Where a motor's power lead enters its plastic hood, the opening must be tight against jets of water.
- Lead: round, 7 across, its axis 5 above the hood's rim and square to the wall.
- Hood wall: 2 thick. The opening is an arch, 10 wide with a round top of radius 5, widening to 10.6 at the rim, where it is open.
- Below the rim lies a flat rubber gasket, which closes the bottom.
- Inside, a rib stands 1.8 behind the wall.
- The hood is pushed on last, over lead and seal together.
- Pull on the lead is taken elsewhere.
- Oil mist, 90 °C; 30,000 a year.

The seal has to give on three sides at once: on the lead, in the arch and on the gasket. Nitrile rubber does that and stands oil, and it is pressed in a shut mould round a pin that forms the bore.

The bore is 6.6, so it grips the 7 mm jacket. The neck follows the arch, but is 0.2 larger at the sides and the top, and the wall squeezes it as the hood goes on. The sides lean outward toward the foot as the opening does, which leads the hood on. The foot is flat, level with the rim, and rests on the gasket.

Lips 1.2 higher than the opening's edge stand on both sides of the wall and keep the neck in place. The groove between them is 2.1 wide. The outer lip is 3 thick; the inner one is 1.5, which keeps it clear of the rib.

CAD program (FreeCAD, mm):

```python
"""Power grommet."""

import FreeCAD as App
import Part
from FreeCAD import Vector

HOOD_WALL = 2
GROMMET_R, GROMMET_LIP, GROMMET_INNER_T, SQUEEZE = 5, 1.2, 1.5, 0.4
POWER_D = 7


def arch(radius, x):
    """The outline of the power lead's grommet, in y and z."""
    left, right = Vector(x, -radius, GROMMET_R), Vector(x, radius, GROMMET_R)
    sides = Part.makePolygon([left, Vector(x, -radius - 0.3, 0), Vector(x, radius + 0.3, 0), right])
    top = Part.Arc(right, Vector(x, 0, GROMMET_R + radius), left).toShape()
    return Part.Face(Part.Wire(sides.Edges + [top]))


neck = arch(GROMMET_R + SQUEEZE / 2, 0).extrude(Vector(HOOD_WALL + 0.1, 0, 0))
outer = arch(GROMMET_R + GROMMET_LIP, -3).extrude(Vector(3, 0, 0))
inner = arch(GROMMET_R + GROMMET_LIP, HOOD_WALL + 0.1).extrude(Vector(GROMMET_INNER_T, 0, 0))
grommet = neck.multiFuse([outer, inner])

hole = Part.makeCylinder((POWER_D - SQUEEZE) / 2, 20, Vector(-10, 0, GROMMET_R), Vector(1, 0, 0))
grommet = grommet.cut(hole).removeSplitter()

result = grommet
Part.show(result)
```
